The sheet steel end cover of a vehicle has an opening from 161 to 227 mm above the floor, running across the front and round both corners. A 2 mm plastic band, flush with the 2 mm cover, fills it with 0.5 mm of gap above and below. Something has to back the band along both edges, so that a hand pressing on it does not push it in.

Measured from the cover's rear seam, the front's inner face is at 103 mm. Inside, the cover is 506 mm wide, with corners of 68 mm radius. The chassis side plates fill the space behind the flanks up to 33 mm from the seam. A scanner looks out between 182 and 206 mm high, through an open slot that splits the band in two across the front and round both corners, and that view must stay free.

One shape should suit both edges. Two a cover, two covers a vehicle: 800 a year.

A strip bent to the cover's inside and welded behind each edge makes a rebate. The band then lies flush, because band and cover are equally thick.

The strip is 1.5 mm DC01, laser-cut straight, with both corners rolled to 68 mm outside radius so that it lies against the cover all the way round. It is welded in before coating and takes its paint with the cover.

At 23 mm high it has 4 mm to be welded to the cover and 19 mm to stand behind the band, which still leaves 2 mm to the scanner's view at either edge. The lower strip stands from 157 to 180 mm above the floor, the upper one from 208 to 231 mm. A 14 mm strip is too low to stop a hand. With up to 10 mm of it behind the band, at least 11 mm of band beside the slot have nothing behind them: 10 N at the slot's edge, midway across the front, twists the plastic and tips it in by about 2.5 mm, and a hand presses far harder. With only 2 mm free, the same 10 N tips it in by 2.5 × (2/11)² = 0.08 mm. A hand covers more than 4 mm of the band's height, so the middle of its push lands on the steel. Even at the strip's free edge, 23 mm from the weld, 100 N spread over 80 mm of its length bends it by only 100 × 23³ / (3 × 210,000 × 22.5) = 0.09 mm. Its ends stop 34 mm from the seam, 1 mm short of the side plates, so the cover can slide home over the frame.

CAD program (build123d, mm):

```python
"""Band seat. X is measured from the cover's rear seam, Z from the strip's own lower edge."""

from build123d import *

GAP = 0.5
LENGTH, WIDTH, CORNER_R = 770, 510, 70
SEAM_X = 280
NOSE = LENGTH / 2 - SEAM_X
COVER_T = 2
NOTCH_X = 33
SEAT_H = 23  # 4 on the cover, 19 behind the band
SEAT_T = 1.5
PLAN = Plane.XY


def outline(plane, corners):
    """A polygon; a corner (u, v, r) is rounded."""
    with BuildSketch(plane) as sketch:
        Polygon(*[c[:2] for c in corners], align=None)
        for u, v, r in (c for c in corners if len(c) > 2):
            fillet(sketch.vertices().sort_by_distance((u, v, 0))[0], r)
    return sketch.sketch


def folded(plane, path, t, r=None):
    """Section of a strip t thick that lies left of path, with square bends of inner radius r."""
    r = r or t
    ways = [(Vector(b) - Vector(a)).normalized() for a, b in zip(path, path[1:])]
    lefts = [Vector(-w.Y, w.X) * t for w in ways]
    near, far = [path[0]], [tuple(Vector(path[0]) + lefts[0])[:2]]
    for k, corner in enumerate(path[1:-1]):
        turns_left = ways[k].cross(ways[k + 1]).Z > 0
        near.append((*corner, r + t * turns_left))
        far.append((*tuple(Vector(corner) + lefts[k] + lefts[k + 1])[:2], r + t * (not turns_left)))
    return outline(plane, [*near, path[-1], tuple(Vector(path[-1]) + lefts[-1])[:2], *far[::-1]])


def nose_path(x0, x1, y):
    return [(x0, -y), (x1, -y), (x1, y), (x0, y)]


# Welded inside the cover, below and above the opening, it makes a rebate for the band
with BuildPart() as seat:
    extrude(folded(PLAN, nose_path(NOTCH_X + 2 * GAP, NOSE - COVER_T, WIDTH / 2 - COVER_T), SEAT_T, CORNER_R - COVER_T - SEAT_T), SEAT_H)

result = seat.part
```
